There is a joint to seal between an aluminium housing and the thin plastic cap that closes it, on the elbow of a robot arm. Coolant splash must stay out. The cap comes off for service, and it bends if pushed hard.

Both rims are flat and have the same outline. With the elbow axis as datum, it runs from 52 mm below to 90 above and 51 to each side. The lower corners are rounded at 18 mm and the upper ones at 49. The housing's wall is 5 mm wide, the cap's 3. Four screws stand at the housing wall's inner edge, at heights of -22 (45 to each side) and 56 (42 to each side). Each goes into a round-nosed boss on that wall, 10 mm wide and level with the rim; the cap has a slightly wider pad over it. A steel sleeve, 5.6 mm outside, surrounds each screw and keeps the two rims exactly 1.3 mm apart.

Quantity: 400 a year.

The gap is fixed at 1.3 mm, so what I choose is how hard the seal pushes back. Solid rubber would bow a plastic rim between screws that are up to 90 mm apart. Closed-cell NBR foam is soft, sheds water and stands oil. At 2 mm free it is squeezed by 35%, enough to follow an uneven rim, and pushes with about 0.15 N per mm. Over some 430 mm of rim that is 65 N, shared by four screws.

The band covers the full 5 mm of the housing's wall, except where the screw holes cut into it. Between the screws the cap squeezes the outer 3 mm of it. The screws stand at the wall's inner edge, so a 12 mm wide tab runs from the rim round each of them. The hole is 5.8 mm, just over the sleeve, which leaves 3.1 mm of foam round it and locates the gasket while the cap goes on. On the inner side the boss backs 2.1 mm of that foam.

A flat outline in soft sheet is work for a steel-rule die: cheap to make, and one stroke a piece.

The model, in CadQuery:

```python
"""Elbow gasket, lying flat with its housing side at z = 0: x is the height over the elbow axis, y the distance to the side."""

from itertools import pairwise
from math import hypot, radians, sqrt, tan
import cadquery as cq

DRAFT = 1.3
LEAN = tan(radians(DRAFT))
CAST_FILLET = 4
GASKET = 2
ELBOW = ((-98, -42, 58, 38, (12, 34), (12, 34)), (-93, -48, 70, 46, (16, 42), (16, 42)), (-76, -51, 83, 50, (18, 48), (18, 48)),
         (-38, -52, 90, 51, (18, 49), (18, 49)), (0, -53, 91, 52, (18, 50), (18, 50)), (26, -50, 91, 52, (20, 50), (20, 50)),
         (45, -34, 91, 52, (32, 50), (32, 50)), (58, -15, 91, 51, 49, 49), (73, -11, 91, 51, 49, 49))
ELBOW_SPLIT = -38
ELBOW_WALL = 5
ELBOW_NOTCHES = [(-22, 45, 90), (-22, -45, -90), (56, 42, 70), (56, -42, -70)]  # height, side, and the angle from upright at which the tab runs out to the rim
LIMITER = {3: (3.3, 4.4), 4: (4.3, 5.6)}  # steel sleeves in the covers take the screws' load and set the gaskets' squeeze: bore, outside


def full(row):
    """A row (s, u0, u1, w, e, h) with its corner sizes given for both sides."""
    both = lambda v: v if isinstance(v, tuple) else (v, v)
    return row if len(row) == 8 else (*row[:4], *both(row[4]), *both(row[5]))


def even(rows, count):
    """Rows at even steps, on curves that pass through the given ones and never overshoot them."""
    steps = [hypot(b[0] - a[0], max(abs(v - u) for u, v in zip(a[1:4], b[1:4]))) for a, b in pairwise(rows)]
    rates = [[(v - u) / h for u, v in zip(a, b)] for (a, b), h in zip(pairwise(rows), steps)]
    slopes = [rates[0], *([2 * p * q / (p + q) if p * q > 0 else 0 for p, q in zip(a, b)] for a, b in pairwise(rates)), rates[-1]]
    out = []
    for i in range(count):
        s, k = i * sum(steps) / (count - 1), 0
        while k < len(steps) - 1 and s > steps[k]:
            s, k = s - steps[k], k + 1
        t, h = s / steps[k], steps[k]
        out.append(tuple((1 + 2 * t) * (1 - t) ** 2 * a + t * (1 - t) ** 2 * h * p + t * t * (3 - 2 * t) * b + t * t * (t - 1) * h * q
                         for a, b, p, q in zip(rows[k], rows[k + 1], slopes[k], slopes[k + 1])))
    return out


def hollow(rows, wall):
    """The rows of the room that lies one wall inside."""
    first, last, out = rows[0][0] + wall, rows[-1][0] - wall, []
    for row in rows:
        s = first + (row[0] - rows[0][0]) * (last - first) / (rows[-1][0] - rows[0][0])
        near = [(r, sqrt(max(wall ** 2 - (r[0] - s) ** 2, 0))) for r in rows if abs(r[0] - s) <= wall + 0.01]
        u0, u1, w = max(r[1] + d for r, d in near), min(r[2] - d for r, d in near), min(r[3] - d for r, d in near)
        here = min(rows, key=lambda r: abs(r[0] - s))
        out.append((s, u0, u1, w, *(max(c - wall, CAST_FILLET) for c in here[4:])))
    return out[::10]


def outline(s, u0, u1, w, e0, e1, h0, h1):
    """One section: u0 to u1 deep and 2 w wide, with elliptic corners; both halves lean in from the parting."""
    share, k, quarters, edges = min(0.96 * (u1 - u0) / (e0 + e1), 1), 0.5523, [], []
    for u, way, e, h in ((u0, 1, e0 * share, min(h0, 0.96 * w)), (u1, -1, e1 * share, min(h1, 0.96 * w))):
        k_e, k_h = k - 0.03 * (2 * e / (u1 - u0)) ** 4, k - 0.02 * (h / w) ** 4
        rise = [(u + way * LEAN * z, z) for z in (0, w - h, w - h + k_h * h)]
        quarters.append([*rise, (u + way * (e - k_e * (e - LEAN * (w - h))), w), (u + way * e, w)])
    half = quarters[0] + quarters[1][::-1]
    for side in (1, -1):
        p = [cq.Vector(u, side * z, s - ELBOW_SPLIT) for u, z in half[::side]]
        edges += [cq.Edge.makeBezier(p[a:b]) for a, b in ((0, 2), (1, 5), (4, 6), (5, 9), (8, 10))]
    return cq.Wire.assembleEdges(edges)


def body(rows, wall=0):
    """A smooth solid through the rows, with the seam at z = 0; with a wall, the room inside it."""
    rows = [full(r) for r in rows]
    if wall:
        rows = hollow(even(rows, 601), wall)
    length = sum(hypot(b[0] - a[0], max(abs(v - u) for u, v in zip(a[1:4], b[1:4]))) for a, b in pairwise(rows))
    return cq.Solid.makeLoft([outline(*r) for r in even(rows, min(max(round(length / 11), 16), 56))])


def sheet(solid):
    """The solid's section at the seam, as thick as the gasket."""
    section = solid.intersect(cq.Face.makePlane(2000, 2000)).clean()
    return cq.Workplane(obj=section).wires().toPending().extrude(GASKET, combine=False)


skin = sheet(body(ELBOW))
room = sheet(body(ELBOW, ELBOW_WALL))
places = ELBOW_NOTCHES

eye = LIMITER[4][1] + 0.2
for u, v, angle in places:
    tab = (
        cq.Workplane("XY")
        .center(20, 0)
        .slot2D(40 + eye + 6.2, eye + 6.2)
        .extrude(GASKET)
        .rotate((0, 0, 0), (0, 0, 1), angle)
        .translate((u, v, 0))
    )
    room = room.cut(tab)

eyes = cq.Workplane("XY").pushPoints([p[:2] for p in places]).circle(eye / 2).extrude(GASKET)
gasket = skin.cut(room).cut(eyes)

result = gasket
```
